Hold a 3 mm fibre cable in a plug's cast housing, so that a 90 N pull reaches the housing through the cable's aramid yarn while the fibres pass freely. The housing has a cross rib with an open slot 3.1 mm wide. The rib is 1.0 mm thick at its open edge and thickens to about 1.2 mm at the top of the slot. On the plug's side of the rib, two cheeks stand 4.8 mm apart for 1.4 mm. On the cable's side a soft boot with a 3.5 mm bore has to stretch over the part, for about 5 mm from the rib. A brass sleeve, 3.5 mm long with a 3.3 mm bore, is available to squeeze the yarn. The cable must not twist in the plug. Yearly quantity: 200,000, for 0 to 70 °C.

Brass C260 is soft enough to crimp and can still be turned, and hexagon bar brings the anti-twist shape with it. The bar is 4.5 mm across flats, so it drops between the cheeks, while its 5.2 mm corners cannot turn there.

A neck 3 mm thick and 1.2 mm long drops into the rib's slot and wedges where the rib thickens, which takes out the end play. Under pull the hexagon bears on about 7 mm² of rib, so 90 N gives 13 MPa.

The barrel toward the cable is 4 mm thick. Its 3.2 mm seat takes the jacket 3.5 mm deep and is then crimped to 2.8 mm. At the other end, the yarn turns back over a chamfered lip and is squeezed by the sleeve into three grooves on a 3 mm spigot. The grooves leave 2.6 mm² of brass round the 2 mm bore, or 35 MPa at 90 N. The fibres slide through that bore.

The model, in CadQuery:

```python
"""Cable anchor."""

from math import cos, radians, sqrt, tan
import cadquery as cq

ANCHOR_D, ANCHOR_NECK, ANCHOR_BORE, ANCHOR_HEX, EDGE = 4, 3, 2, 4.5, 0.15
JACKET_IN, JACKET_SEAT, JACKET_GRIP = 3.5, 3.2, 2.8  # the jacket's seat as drilled and as crimped
BARREL_L, NECK_L, HEX_L = 5, 1.2, 1.2  # the neck wedges on the rib's draft, with no end play
SLEEVE_L = 3.5
YARN_GROOVES, YARN_GROOVE_W, YARN_GROOVE_D = (0.7, 1.6, 2.5), 0.5, 2.7  # from the spigot's end
ANCHOR_L = BARREL_L + NECK_L + HEX_L + SLEEVE_L


def crimped(outer, bore, to):
    """The outside of a tube once its bore is squeezed down."""
    return sqrt(outer ** 2 - bore ** 2 + to ** 2)


seat = JACKET_GRIP

grooves = (
    cq.Workplane("XZ")
    .pushPoints([(YARN_GROOVE_D / 2 + 0.5, ANCHOR_L - z) for z in YARN_GROOVES])
    .rect(1, YARN_GROOVE_W)
    .revolve(360, (0, 0, 0), (0, 1, 0))
)
jacket_seat = (
    cq.Workplane("XZ")
    .polyline([
        (0, 0),
        (seat / 2, 0),
        (seat / 2, JACKET_IN),
        (0, JACKET_IN + seat / 2 / tan(radians(59))),
    ])
    .close()
    .revolve(360, (0, 0, 0), (0, 1, 0))
)

anchor = (
    cq.Workplane("XY")
    .circle(ANCHOR_NECK / 2).extrude(ANCHOR_L)
    .union(cq.Workplane("XY").circle(crimped(ANCHOR_D, JACKET_SEAT, seat) / 2).extrude(JACKET_IN))
    .union(cq.Workplane("XY", origin=(0, 0, JACKET_IN)).circle(ANCHOR_D / 2).extrude(BARREL_L - JACKET_IN))
    .union(
        cq.Workplane("XY", origin=(0, 0, BARREL_L + NECK_L))
        .polygon(6, ANCHOR_HEX / cos(radians(30)))
        .extrude(HEX_L)
    )
    .cut(grooves)
    .cut(cq.Workplane("XY").circle(ANCHOR_BORE / 2).extrude(ANCHOR_L))
    .cut(jacket_seat)
    .faces("<Z or >Z").edges().chamfer(EDGE)
)

result = anchor
```
